Design the bed of a small motorised linear stage, 2,000 a year, for indoor use; it may be 35 mm wide. Measured from its underside at mid-length on the centreline, it carries a 12 mm wide, 143 mm long rail at height 8, held by six M3 x 8 screws 25 mm apart that reach 4.5 mm below the rail, and a 27 mm wide block passes with its underside at height 11. Two upright plates, 7 mm thick, stand at height 6 from 74 to 81 mm each way, with 6 mm wide, 5 mm high central keyways and M3 threads at ±10.75, ±77, and must line up with the rail; the motor-end plate brings 45 N of thrust at height 29. M3 screws from above fix the bed to its host at ±10, ±50, and M3 switch-bracket screws enter both sides at ±68, height 6.8.

The section is the same along the whole length, so I extrude it in 6063-T6, saw it to 162 mm and mill only what must be accurate. The rail's seat is 12.06 mm wide, which leaves 0.03 mm a side.

Each end is stepped down to height 6. A 5.92 mm key is left standing there, cut with the rail's seat, so plate and rail share one centreline. The step's shoulder squares the plate, and round reliefs beside the key let the cutter run out.

The plates' screws come from below in counterbores 3.3 mm deep, which leaves 2.7 mm of metal under each head. The host screws' 3 mm heads sink 0.3 mm below the ledge at 9.3 mm, so the block passes over them. A hollow 3.5 mm high runs under the middle. The base therefore rests on two side strips, and the rail screws end at the hollow's roof, clear of the host.

CAD program (CadQuery, mm):

```python
"""Base."""

import cadquery as cq

WIDTH = 30
LENGTH = 162
LEAD_IN = 0.3  # chamfer along the rail seat's upper edges and at the keys' outer ends
M3 = 3
M3_CORE = 2.5
M3_CLEAR = 3.4
LEDGE_Z = 9.3
LIP_Z, LIP_W, LIP_FOOT = 11.5, 1, 1.5  # the guide block passes 0.4 inside each lip
SEAT_Z, SEAT_W = 8, 12.06  # seat for a miniature rail of size 12
RELIEF_W, RELIEF_H, RELIEF_SLOPE = 13, 3.5, 0.5  # hollow in the underside
PROFILE_R = 0.4
STEP_Z = 6  # each plate stands in a step, whose shoulder squares it
KEY_W, KEY_PLAY = 6, 0.08  # a key stands in each step, cut with the rail's seat, and centres the plate on the rail
KEY_RELIEF = 2.8  # the cutter runs out into the shoulder beside the key
MOUNT_X, MOUNT_Y, MOUNT_SINK_D = 20, 100, 6.5
SINK_D, SINK_DEPTH = 6, 3.3
SWITCH_Y, SWITCH_Z = 13, 6.8  # M3 holes for limit-switch brackets
SWITCH_THREAD, SWITCH_DRILL = 5, 6
PLATE_T = 7
FOOT_X, FOOT_Y = 21.5, 4  # two M3 from below
RAIL_PITCH, RAIL_HOLES = 25, 6
KEY_X, KEY_H = (KEY_W - KEY_PLAY) / 2, SEAT_Z - STEP_Z


def grid(across, along):
    return [(i * across / 2, j * along / 2) for i, j in ((-1, -1), (1, -1), (1, 1), (-1, 1))]


RAIL_SPOTS = [(0, (k - (RAIL_HOLES - 1) / 2) * RAIL_PITCH) for k in range(RAIL_HOLES)]
MOUNT_SPOTS = grid(MOUNT_X, MOUNT_Y)
FOOT_SPOTS = grid(FOOT_X, LENGTH - 2 * FOOT_Y)
SWITCH_SPOTS = grid(WIDTH, LENGTH - 2 * SWITCH_Y)


def base_section(seat_w=SEAT_W, seat_z=SEAT_Z):
    """Section of the extrusion, as a sketch in (x, z)."""
    side = WIDTH / 2
    half = [(RELIEF_W / 2 - RELIEF_SLOPE, RELIEF_H), (RELIEF_W / 2, 0), (side, 0), (side, LIP_Z), (side - LIP_W, LIP_Z),
            (side - LIP_FOOT, LEDGE_Z), (seat_w / 2, LEDGE_Z), (seat_w / 2, seat_z)]
    return (
        cq.Sketch()
        .polygon([*half, *[(-x, z) for x, z in reversed(half)], half[0]])
        .vertices()
        .filter(lambda v: abs(abs(v.X) - seat_w / 2) > 0.001)
        .fillet(PROFILE_R)
        .reset()
    )


def plate_step():
    """What is cut from one end of the base, from the shoulder at y = 0 outward: all above the step's floor but the key."""
    relief_x = KEY_X + KEY_RELIEF / 2
    reliefs = cq.Workplane("XY").pushPoints([(-relief_x, 0), (relief_x, 0)]).circle(KEY_RELIEF / 2).extrude(LIP_Z)
    key = (
        cq.Workplane("XY")
        .center(0, PLATE_T / 2)
        .rect(2 * KEY_X, PLATE_T)
        .extrude(KEY_H)
        .edges("|Z and >Y")
        .chamfer(LEAD_IN)
    )
    return cq.Workplane("XY").center(0, PLATE_T / 2).rect(WIDTH, PLATE_T).extrude(LIP_Z).union(reliefs).cut(key)


step = plate_step().translate((0, LENGTH / 2 - PLATE_T, STEP_Z))
base = (
    cq.Workplane("XZ")
    .placeSketch(base_section())
    .extrude(LENGTH / 2, both=True)
    .edges("|Y")
    .filter(lambda e: abs(e.Center().x) < SEAT_W and e.Center().z > SEAT_Z + 1)
    .chamfer(LEAD_IN)
    .cut(step)
    .cut(step.rotate((0, 0, 0), (0, 0, 1), 180))
)
base = base.copyWorkplane(cq.Workplane("XY", origin=(0, 0, SEAT_Z))).pushPoints(RAIL_SPOTS).hole(M3)
# the sinks start at the lips' height, to clear the rounding at the lip's foot
base = (
    base.copyWorkplane(cq.Workplane("XY", origin=(0, 0, LIP_Z)))
    .pushPoints(MOUNT_SPOTS)
    .cboreHole(M3_CLEAR, MOUNT_SINK_D, LIP_Z - LEDGE_Z + SINK_DEPTH)
)
base = (
    base.copyWorkplane(cq.Workplane(cq.Plane((0, 0, 0), (1, 0, 0), (0, 0, -1))))
    .pushPoints(FOOT_SPOTS)
    .cboreHole(M3_CLEAR, SINK_D, SINK_DEPTH)
)
for x, y in SWITCH_SPOTS:
    base = (
        base.copyWorkplane(cq.Workplane(cq.Plane((x, y, SWITCH_Z), (0, 1, 0), (x, 0, 0))))
        .pushPoints([(0, 0)])
        .cboreHole(M3_CORE, M3, SWITCH_THREAD, SWITCH_DRILL)
    )

result = base
```
